Design the output gear of a robot joint, 50:1, driven by a single-start pinion. Heights are from the lower face of the output bearing's inner race, on the output axis.

- Bearing: bore 90, heights 0 to 16; its inner race may be touched up to 98 mm diameter.
- Pinion: axis at height 49, 38 mm off; thread 16 mm across, 5.35 mm mean lead, right-hand, meshing 37 mm along from its nearest point, clockwise seen from above. There its crest is 2.1 mm wide; the flank toward that point leans 10° and has a lead of 5.25 mm, the other 25° and 5.45 mm. Its 9.8 mm neck crosses the gear's far side.
- Below: a flange with a 90 mm recess, 4 deep, pulled up by eight M6 screws on a 77 mm circle.
- Inside: 56 mm cable bore; a 55 × 68 × 8 seal at heights 27 to 35.
- Way in: from below, through a 121 mm opening.

Peak torque is 120 N m, flank pressure about 1,310 MPa, with little backlash. It runs in grease. 400 a year.

About 1,310 MPa on the flanks calls for case-hardened steel, here 16MnCr5. Gear and hub are one piece, so no joint lies between the teeth and the bearing.

The 121 mm opening limits the gear to 118 mm outside. With 94 inside, the teeth are 12 mm wide and centred on the mesh. Their tips stand at height 43.7; the pinion's neck passes at 44.1, so they clear it by 0.4 mm.

The 50 gaps are 3.1 mm deep for a working depth of 2.7. Their flanks follow the pinion's sweep and fall away by 0.012 mm at the ends, so no edge bears.

The bearing seat is 90.02 mm, a light press fit, with a 98 mm shoulder and a grinding relief beside it. The nose below is 89.96 mm and centres the flange.

The blank is turned from hollow bar and the flanks ball-milled. After hardening, the seats are ground true to the teeth and the flanks lapped with their pinion.

The part in build123d (millimetres):

```python
"""Ring gear. One piece with its hub, so that no joint lies between the teeth and the main bearing.

z = 0 is the hub's lower face, 3.8 below the brief's datum. The heights named _Z are 26 more than the brief's.
"""

import math
from build123d import *

PITCH = {4: 0.7, 5: 0.8, 6: 1, 8: 1.25, 10: 1}  # M10 is a fine thread
DRILL_POINT = 140
EDGE = 0.5  # lead-in and broken edge
SLIP = 0.04  # off the diameter of a pilot
TIGHT = 0.02  # on the diameter of a press fit
HOLE_EDGE = 0.3  # countersink at the mouth of a hole
RELIEF_W, RELIEF_DEPTH = 1.6, 0.25  # grinding reliefs
BASE_Z = 22  # the housing's machined end
PINION_Z = 75
OFFSET = 38
SKEW = 7.5  # brings the motor inside the width of the arm
MAIN_BORE = 90
MAIN_B = 16
MAIN_Z, MAIN_SHOULDERS = 26, (98, 118)  # what may bear on its inner and its outer ring
CLAMP_GAP = 0.2  # the flange bears on the inner race, and the floor of its recess stands this far off the hub
PIPE_SEAL = (55, 68, 8)
OUTPUT_POSE = -2
BORE_D = 56
FLANGE_PCD = 77
FLANGE_SCREWS = 8
HUB_Z, HUB_TOP_Z, HUB_THREAD = BASE_Z + CLAMP_GAP, 61.5, 12  # the ring gear's own hub
PIPE_SEAL_Z = 53
TEETH = 50  # on a single-start, right-hand pinion
THREAD_D = 16
STEEP, SLACK = -1, 1  # the flanks toward the pinion's nearest point and toward the motor
FLANK_ANGLE = {STEEP: 10, SLACK: 25}  # the offset makes them unequal
LEAD = {STEEP: 5.25, SLACK: 5.45}  # the thread thickens toward the motor: set 1 further in, away from the motor, the pinion takes up 0.037 of backlash
MESH_S, THREAD_LAND = 37, 2.1  # the crest that lies in the middle of the gear's face, and its width
WORKING_DEPTH, GAP_CLEARANCE, GAP_ROOT_R = 2.7, 0.4, 0.8
BACKLASH = 0.03
CROWN, TIP_RELIEF = 0.012, 0.008  # off the gear's flanks at their ends, and at their tips and roots: no edge bears
GEAR_OD, GEAR_ID, GEAR_RIM_Z = 118, 94, 58
GEAR_TOP_Z = PINION_Z - THREAD_D / 2 + WORKING_DEPTH


def tan(degrees):
    return math.tan(math.radians(degrees))


def corner(section, k):
    """Corner k of a lathe section as (radius, z) points. A corner is (diameter, z), with its chamfer as a third size."""
    before, here, after = (Vector(section[i % len(section)][0] / 2, section[i % len(section)][1]) for i in (k - 1, k, k + 1))
    if len(section[k]) < 3:
        return [(here.X, here.Y)]
    return [tuple(here + (other - here).normalized() * section[k][2])[:2] for other in (before, after)]


def levelled(z0, *section):
    """A section that is given at the product's heights or stations, counted from the piece's own first face."""
    return [(d, z - z0, *rest) for d, z, *rest in section]


class Turned(BasePartObject):
    """A lathe section, revolved about z. rounds: {corner: radius}."""

    def __init__(self, section, rounds=None, mode=Mode.ADD):
        with BuildPart() as solid:
            with BuildSketch(Plane.XZ) as half:
                with BuildLine():
                    Polyline(*[p for k in range(len(section)) for p in corner(section, k)], close=True)
                make_face()
                for k, radius in (rounds or {}).items():
                    fillet(half.vertices().sort_by_distance((*corner(section, k)[0], 0))[0], radius)
            revolve(axis=Axis.Z)
        super().__init__(solid.part, mode=mode)


def drill_depth(size, thread):
    """Full-diameter depth of the tap drill under a thread of that depth."""
    return thread + 2.5 * PITCH[size]


def point_length(d):
    return d / 2 / tan(DRILL_POINT / 2)


class TappedHole(Turned):
    """A metric thread down from the current location, with its countersink and its tap drill."""

    def __init__(self, size, thread, sink=None):
        core, deep, sink = size - PITCH[size], drill_depth(size, thread), sink or size + 2 * HOLE_EDGE
        super().__init__([(0, 0), (sink, 0), (size, (size - sink) / 2), (size, -thread), (core, -thread), (core, -deep), (0, -deep - point_length(core))], mode=Mode.SUBTRACT)


def below(places, z):
    """Places (x, y) on a face that looks down."""
    return [Pos(x, y, z) * Rot(180, 0, 0) for x, y in places]


def bolt_circle(pcd, count, start=0):
    return [(pcd / 2 * math.cos(a), pcd / 2 * math.sin(a)) for a in (math.radians(start + 360 * k / count) for k in range(count))]


FLANGE_HOLES = bolt_circle(FLANGE_PCD, FLANGE_SCREWS, 180 / FLANGE_SCREWS)


def thread_flank(flank, turns, depth):
    """Station of a flank of the pinion's thread, at a depth under the crest, so many turns on from the middle of the mesh."""
    return MESH_S + turns * LEAD[flank] + flank * (THREAD_LAND / 2 + depth * tan(FLANK_ANGLE[flank]))


def gap_flank(flank, turns, depth):
    """The same for the gear's flank, in the upright plane through the pinion's axis: clear of all that the thread sweeps as the two roll."""
    s, under = thread_flank(flank, turns, depth), THREAD_D / 2 - depth

    def overlap(roll):
        turn = math.tau * roll / TEETH
        across, along = OFFSET * (1 - math.cos(turn)) - s * math.sin(turn), s * math.cos(turn) - OFFSET * math.sin(turn)
        return flank * (thread_flank(flank, turns - roll - math.atan2(across, under) / math.tau, THREAD_D / 2 - math.hypot(across, under)) - along)

    for _ in range(3):
        s += flank * max(overlap(k / 50) for k in range(-50, 51))
    lengthwise = (4 * math.hypot(OFFSET, s) - GEAR_OD - GEAR_ID) / (GEAR_OD - GEAR_ID)  # -1 to 1 over the face
    return s + flank * (BACKLASH / 2 + CROWN * lengthwise**2 + TIP_RELIEF * (2 * depth / WORKING_DEPTH - 1) ** 2)


def gap_plane(turns):
    """That plane, as it lies on the gear when the first gap has come to this turn of the thread: x is the station, y the depth under the crest."""
    turn = Rot(0, 0, 360 * turns / TEETH - SKEW - OUTPUT_POSE)
    return Plane(turn * Plane.YZ.location * Pos(0, PINION_Z - THREAD_D / 2 - HUB_Z, -OFFSET))


GAP_TURNS = [k / 2 for k in range(-5, 6)]  # from inside the rim to outside it
RACE_TOP_Z = MAIN_Z + MAIN_B
GEAR_SECTION = levelled(
    HUB_Z,
    (BORE_D, HUB_Z, EDGE), (MAIN_BORE - SLIP, HUB_Z, EDGE), (MAIN_BORE - SLIP, MAIN_Z), (MAIN_BORE + TIGHT, MAIN_Z + EDGE), (MAIN_BORE + TIGHT, RACE_TOP_Z),
    (MAIN_SHOULDERS[0], RACE_TOP_Z), (MAIN_SHOULDERS[0], RACE_TOP_Z + 2), (GEAR_OD, GEAR_RIM_Z), (GEAR_OD, GEAR_TOP_Z), (GEAR_ID, GEAR_TOP_Z),
    (GEAR_ID, HUB_TOP_Z), (PIPE_SEAL[1], HUB_TOP_Z, EDGE), (PIPE_SEAL[1], PIPE_SEAL_Z), (BORE_D, PIPE_SEAL_Z))
GEAR_ROUNDS = {10: 1.5}
GEAR_RELIEF = (RACE_TOP_Z - HUB_Z - RELIEF_W, RACE_TOP_Z - HUB_Z, MAIN_BORE - 2 * RELIEF_DEPTH)  # from, to, diameter

# The flanks are ball-milled instead of cut on a gear generator
depths = (-GAP_CLEARANCE, WORKING_DEPTH / 2, WORKING_DEPTH + 0.2)
with BuildPart() as gap:
    for turns in GAP_TURNS:
        steep, slack = ([(gap_flank(flank, turns, depth), depth) for depth in depths] for flank in (STEEP, SLACK))
        with BuildSketch(gap_plane(turns)) as section:
            with BuildLine():
                ThreePointArc(*steep)
                Line(steep[-1], slack[-1])
                ThreePointArc(*slack[::-1])
                Line(slack[0], steep[0])
            make_face()
            fillet(section.vertices().group_by(Axis.Y)[0], GAP_ROOT_R)
    loft()
start, end, d = GEAR_RELIEF
with BuildPart() as gear:
    Turned(GEAR_SECTION, GEAR_ROUNDS)
    Turned([(d, start), (GEAR_OD, start), (GEAR_OD, end), (d, end)], mode=Mode.SUBTRACT)
    with Locations(*below(FLANGE_HOLES, 0)):
        TappedHole(6, HUB_THREAD)
    with PolarLocations(0, TEETH):
        add(gap.part, mode=Mode.SUBTRACT)

result = gear.part
```
